Pumps and flow meters of a spraying drone hang in an opening of its lower deck. This part carries them, comes out downward with them, and closes the deck structurally.

Datum: the opening's centre; x forward, y left, mm.
- Opening: 460 × 350. Sixteen M4 threads round it: x 0, ±100, ±200 at y ±188; y 0, ±110 at x ±240.
- Deck shear: about 7 N per mm of edge.
- Pumps, M4: (212, −32), (148, 32) and the opposite points through the centre.
- Meters, M4: (60, 100), (60, 156) and opposite.
- A 12 mm tube goes down at (−90, 128) and opposite.
- The tank's filter hangs through the centre, 90 across its ports, and stays when this part drops.
- Belly cover, M5: (±205, ±150).
- Under the deck, this part comes out through the belly's opening: 508 × 412, corners of radius 22, on the same centre.
- Wet with spray; 30 a year.

The deck's shear passes through this part, so it is a flat plate screwed all round. With screws at most 110 mm apart, each takes about 7 × 110 = 770 N. In 3.04 mm sheet that bears with 770 / (4 × 3.04) = 63 MPa, which 6061-T6 carries easily.

The plate measures 500 × 400 mm and laps the opening by 20 mm at the ends and 25 mm at the sides. A central window of 220 × 170 mm lets it drop past the filter. Beside the window and the tube holes, at least 180 mm of sheet remains across the plate for the shear. Two 48 mm holes pass the tubes with room for their bends.

Pumps, meters and belly cover screw into pressed-in nuts, so they can be changed from one side. Everything lies in one plane, so the laser cuts it complete.

CAD program (CadQuery, mm):

```python
"""Spray tray. Carries pumps and flow meters, and comes out downward with them once the tank is drained."""

import cadquery as cq

BELLY_CORNER = 20
BELLY_SCREWS = [(x, y) for x in (-205, 205) for y in (-150, 150)]
DECK_T = 3.04
CLINCH = {4: (5.4, 7.9, 2), 5: (6.4, 8.7, 2), 6: (8.7, 11, 4)}  # self-clinching nuts: hole, body, height
SPRAY_TRAY = (500, 400)
SPRAY_SCREWS = [(x, y) for x in range(-200, 201, 100) for y in (-188, 188)] + [(x, y) for x in (-240, 240) for y in (-110, 0, 110)]
PUMP_AT = (180, 0)
METER_AT = (60, 128)
TUBE_DROP = (-90, 128)
EARS = {"fuse": 96, "contactor": 72, "post": 72, "precharge": 44, "converter": 72, "tap": 44, "pilot": 112, "radio": 92, "antenna": 92, "radar": 104,
        "pump": 90, "meter": 56, "nozzle": 56, "cell": 62}  # distance between the two screws of each bought unit
ENDS = [cq.Location((0, 0, 0), (0, 0, 1), angle) for angle in (0, 180)]
PUMPS = [end * cq.Location((*PUMP_AT, 0), (0, 0, 1), -45) for end in ENDS]
METERS = [end * cq.Location((*METER_AT, 0), (0, 0, 1), 90) for end in ENDS]


def ears(places, unit):
    """The seats of the two screws of each bought unit."""
    return [place * cq.Location((side * EARS[unit] / 2, 0, 0)) for place in places for side in (-1, 1)]


def plan(places):
    return [place.toTuple()[0][:2] for place in places]


PUMP_NUTS = plan(ears(PUMPS, "pump") + ears(METERS, "meter"))

window = cq.Workplane("XY").rect(220, 170).extrude(DECK_T).edges("|Z").fillet(35)

tray = (
    cq.Workplane("XY")
    .rect(*SPRAY_TRAY)
    .extrude(DECK_T)
    .edges("|Z")
    .fillet(BELLY_CORNER)
    .cut(window)
    .pushPoints(plan([end * cq.Location((*TUBE_DROP, 0)) for end in ENDS]))
    .circle(24)
    .cutThruAll()
    .pushPoints(SPRAY_SCREWS)
    .circle(2.25)
    .cutThruAll()
)
for size, places in ((4, PUMP_NUTS), (5, BELLY_SCREWS)):
    tray = tray.pushPoints(places).circle(CLINCH[size][0] / 2).cutThruAll()

result = tray
```
